A round lid at a robot's waist covers the fuses and service switches. It lies flush in an opening in a flat ABS strip. Behind the strip, something must give the lid a seat and hold it shut without visible fasteners.

Datum: the lid's centre, on the strip's rear face.

- The opening is 144 mm across, with a notch for a finger tab, 44 mm wide with corners of 7 mm radius, reaching 79 mm below the centre. A 4 mm groove round the lid stays visible.
- The lid is 136 mm across. It has a 111.2 mm spigot, 2 mm deep, and three magnets, 6 × 3 mm, flush in its back at 62 mm radius: one at the top, the others 120° apart.
- A collar of 112 mm bore and 122 mm outside is bonded on behind.
- The strip's nearest edge is 94 mm from the centre.
- The lid weighs about 80 g and must stay on over floor edges.
- 60 a year.

A flat ring does all of this: it seats the lid, closes the groove from behind and carries the opposing magnets. It is laser-cut from 4 mm ABS, which solvent-bonds to both strip and collar.

The outside diameter is 170 mm. That gives a 13 mm wide bond round the opening and still leaves 6 mm below the middle of the tab's notch and about 4.5 mm at its corners. It stays 9 mm inside the strip's edge.

The 112 mm bore continues the collar's and centres the lid's spigot with 0.4 mm a side.

Three holes of 6.1 mm at 62 mm radius take magnets glued flush with the front, so they touch those in the lid and pull at full strength. About 3 mm of plastic is left between each hole and the bore. The holes go right through, which is simpler than a controlled depth. The face is painted where the groove shows it.

CAD program (build123d, mm):

```python
"""Hatch ring."""

import math
from build123d import *

BACK = (0, 1, 0)
WRAP_T = 4
DISC_RING = 172
HATCH_D = 112
MAGNET_HOLE = 6.1
MAGNET_AT = [(62 * math.cos(math.radians(a)), 62 * math.sin(math.radians(a))) for a in (90, 210, 330)]


def facing(point, way, across=None):
    """A place whose z points along way."""
    return (Plane(point, across, way) if across else Plane(point, z_dir=way)).location


def peg(d, points, way, length, mode=Mode.ADD):
    with Locations(*[facing(p, way) for p in points]):
        Cylinder(d / 2, length, align=(Align.CENTER, Align.CENTER, Align.MIN), mode=mode)


def drill(d, points, way, depth):
    peg(d, points, way, depth, Mode.SUBTRACT)


with BuildPart() as p:
    peg(DISC_RING - 2, [(0, 0, 0)], BACK, WRAP_T)
    drill(HATCH_D, [(0, 0, 0)], BACK, WRAP_T)
    drill(MAGNET_HOLE, [(x, 0, z) for x, z in MAGNET_AT], BACK, WRAP_T)

result = p.part
```
